Front wall of a mask aligner's lamp house, carrying the beam's optics. Places are (x, z) from its foot's middle, in mm.

Below: iron column, M5 at x 0, ±22. Around: sheet cover, 221 x 294.5 inside, M4 at z 55, 165, 275.

Beam (0, 199), Ø44 clear. Condenser rim, Ø50 x 3, flush in front, its ring on three M3 at radius 30, one straight above; lens Ø50, edge 7, standing 3 proud behind, its clips on three M3 at radius 28.6, one straight below.

Shutter actuator in front, boss Ø12 (-60, 199), M3 13.5 above and below; spring post (-49.4, 264.6), switch (-60 ±12, 225). Light sensor Ø12 (52, 199), M3 ±12 sideways. Beam sampler (±9, 156). Cable clips behind, M3 at (-90, 140), (-90, 240), (25, 120), (-50, 286).

Drawer tunnel: M3 at x ±97, z 69, 164, 259. Shelf: M4 at x 0, ±70, z 87.

Drawer cylinder M16x1.5 (-42, 12); stop bolts M10x1 (42, 12), (84, 48), taking 86 and 100 N. Drawer guides pass at x ±60.5 to ±107.5, below z 36.

Inside: ultraviolet, 90 °C. Yearly: 30.

Nearly everything here hangs on one plane, so I make the wall a single flat plate, milled from 6061. All bores then keep their places to each other, and neither the heat nor the ultraviolet harms the metal.

- **Thickness, 10 mm.** The optics set it. The condenser's seat is 3 mm deep and the lens's 4 mm, which leaves a 3 mm ledge between them with the 44 mm opening.  The same thickness takes M4 threads in the edges for the cover.
- **Lower corners.** They are cut away from x = ±58 outward and up to z = 37.5, which clears the drawer's guides by 2.5 mm at the side and 1.5 mm above.
- **Strength.** At the forward stop, bolt and cylinder work against each other 131 mm apart: 100 x 131 = 13 100 N mm. Even if the 90 mm of foot left beside the holes at z = 12 took it all, that is 13 100 / (90 x 10² / 6) = 8.7 MPa.

The model, in FreeCAD:

```python
"""Front wall."""

import math

import FreeCAD as App
import Part
from FreeCAD import Vector


def both(size):
    return (-size, size)


def grid(us, vs):
    return [(u, v) for u in us for v in vs]


def row(count, pitch, middle=0):
    return [middle + pitch * (k - (count - 1) / 2) for k in range(count)]


def polar(radius, angle):
    return (radius * math.cos(math.radians(angle)), radius * math.sin(math.radians(angle)))


def circle(count, radius, start=0):
    return [polar(radius, start + 360 * k / count) for k in range(count)]


PITCH = {2: 0.4, 3: 0.5, 4: 0.7, 5: 0.8, 6: 1, 8: 1.25, 10: 1.5, 12: 1.75}
CLEARANCE = {3: 3.4, 4: 4.5, 5: 5.5, 6: 6.6, 8: 9}
COUNTERBORE = {3: 6, 4: 8, 5: 9.5, 6: 11, 8: 14}
SHEET = 1.5
HOUSE_HALF = 112
HOUSE_H = 296
WALL_T = 10
WALL_HALF = HOUSE_HALF - SHEET
FRONT_WALL_SCREWS = row(3, 22)
COVER_SCREW_HEIGHTS = (55, 165, 275)
BEAM_AXIS_H = 199
SHELF_H, SHELF_T, SHELF_SCREWS = 83, 8, row(3, 70)
COLD_MIRROR_T = 3
MIRROR_CLIP_GAP = 3.6
SHUTTER_X = -60
APERTURE_D = 44
CONDENSER_D = 50
ACTUATOR_SCREWS = grid((0,), both(13.5))
CONDENSER_SCREWS = circle(3, 30, 90)
SHUTTER_CRANK, SHUTTER_SPRING_SPAN, SHUTTER_SWITCH_R = (15, 45), 55, 26  # the crank's radius and angle
CONCAVE_EDGE = 7
CONCAVE_CLIPS = circle(3, CONDENSER_D / 2 + MIRROR_CLIP_GAP, -90)
SENSOR_SCREWS = grid(both(12), (0,))
SENSOR_AT = (52, BEAM_AXIS_H)
SENSOR_NOSE_D = 12
PICK_OFF_H = BEAM_AXIS_H - 50
PICK_OFF_SCREWS = grid(both(9), (7,))
WALL_CLIPS = [(-90, 140), (-90, 240), (25, 120), (-50, 286)]
HEAD_RAIL_X = 84
HEAD_GUIDE_H = 24
HEAD_FLOOR_T = 12
HEAD_CYLINDER_X = -42
HEAD_CYLINDER_H = 12
FORWARD_STOP_H = 48
TUNNEL_SCREWS = grid(both(97), (45, 140, 235))
OUTWARD = {
    "+X": Vector(1, 0, 0),
    "-X": Vector(-1, 0, 0),
    "+Y": Vector(0, 1, 0),
    "-Y": Vector(0, -1, 0),
    "-Z": Vector(0, 0, -1),
}


def on(side, level, spots):
    """Places on a face that looks to that side, with the direction out of it; a spot gives the other two coordinates."""
    k = "XYZ".index(side[1])
    return [(Vector(*spot[:k], level, *spot[k:]), OUTWARD[side]) for spot in spots]


def shifted(spots, du=0, dv=0):
    return [(u + du, v + dv) for u, v in spots]


def drill(places, d, depth):
    return [Part.makeCylinder(d / 2, depth, point, outward * -1) for point, outward in places]


def tap(places, d, depth):
    """Blind tapped holes: the core is drilled three pitches past the thread."""
    pitch = PITCH[d]
    return drill(places, d, depth) + drill(places, d - pitch, depth + 3 * pitch)


def clear(places, d, depth, sink):
    """Clearance holes for screws, counterbored by sink."""
    return drill(places, CLEARANCE[d], depth) + drill(places, COUNTERBORE[d], sink)


SHUTTER_AT = (SHUTTER_X, BEAM_AXIS_H)
SHUTTER_SWITCH_AT = (SHUTTER_X, BEAM_AXIS_H + SHUTTER_SWITCH_R)
CRANK = polar(*SHUTTER_CRANK)
SPRING_ANCHOR_AT = (SHUTTER_X + CRANK[0], BEAM_AXIS_H + CRANK[1] + SHUTTER_SPRING_SPAN)

face = -WALL_T / 2

# The wall, its two top corners rounded
wall_h = HOUSE_H - SHEET
wall = Part.makeBox(2 * WALL_HALF, WALL_T, wall_h, Vector(-WALL_HALF, face, 0))
top_corners = [
    e for e in wall.Edges
    if e.CenterOfMass.z > wall_h - 0.01 and abs(e.CenterOfMass.x) > WALL_HALF - 0.01
]
wall = wall.makeFillet(2, top_corners)

# Screws of the foot, the covers and the shelf
cuts = tap(on("-Z", 0, grid(FRONT_WALL_SCREWS, (0,))), 5, 12)
cover_screws = grid((0,), COVER_SCREW_HEIGHTS)
cuts += tap(on("+X", WALL_HALF, cover_screws) + on("-X", -WALL_HALF, cover_screws), 4, 8)
cuts += clear(on("-Y", face, grid(SHELF_SCREWS, (SHELF_H + SHELF_T / 2,))), 4, WALL_T, 4.5)

# Notches in the lower corners
notch = Part.makeBox(
    HOUSE_HALF + 10 - 58, 2 * WALL_T, HEAD_GUIDE_H + HEAD_FLOOR_T + 1.5 + 10, Vector(58, -WALL_T, -10)
)
notch = notch.makeFillet(5, [e for e in notch.Edges if e.BoundBox.YLength > WALL_T])
cuts += [notch, notch.rotated(Vector(0, 0, 0), Vector(0, 0, 1), 180)]

# Beam aperture with its condenser and concave lens
beam = [(0, BEAM_AXIS_H)]
cuts += drill(on("-Y", face, beam), APERTURE_D, WALL_T)
cuts += drill(on("-Y", face, beam), CONDENSER_D + 0.2, 3)
cuts += drill(on("+Y", -face, beam), CONDENSER_D + 0.2, CONCAVE_EDGE - COLD_MIRROR_T)
cuts += drill(on("-Y", face, shifted(CONDENSER_SCREWS + CONCAVE_CLIPS, 0, BEAM_AXIS_H)), 3, WALL_T)

# Shutter, tunnel, and the drawer's cylinder and stop bolts
cuts += drill(on("-Y", face, [SHUTTER_AT]), 12.1, WALL_T)
cuts += clear(on("+Y", -face, shifted(ACTUATOR_SCREWS, *SHUTTER_AT)), 3, WALL_T, 3.5)
cuts += clear(on("+Y", -face, shifted(TUNNEL_SCREWS, 0, HEAD_GUIDE_H)), 3, WALL_T, 3.5)
cuts += drill(on("-Y", face, [(HEAD_CYLINDER_X, HEAD_CYLINDER_H)]), 16, WALL_T)
cuts += drill(on("-Y", face, [(-HEAD_CYLINDER_X, HEAD_CYLINDER_H), (HEAD_RAIL_X, FORWARD_STOP_H)]), 10, WALL_T)

# Cable clips, spring post, light sensor, shutter switch and beam sampler
small_holes = WALL_CLIPS + [SPRING_ANCHOR_AT]
small_holes += shifted(SENSOR_SCREWS, *SENSOR_AT) + shifted(SENSOR_SCREWS, *SHUTTER_SWITCH_AT)
cuts += drill(on("+Y", -face, small_holes), 3, WALL_T)
cuts += drill(on("+Y", -face, [SENSOR_AT]), SENSOR_NOSE_D + 0.1, WALL_T)
cuts += clear(on("+Y", -face, shifted(PICK_OFF_SCREWS, 0, PICK_OFF_H)), 3, WALL_T, 3.5)

result = wall.cut(cuts).removeSplitter()
Part.show(result)
```
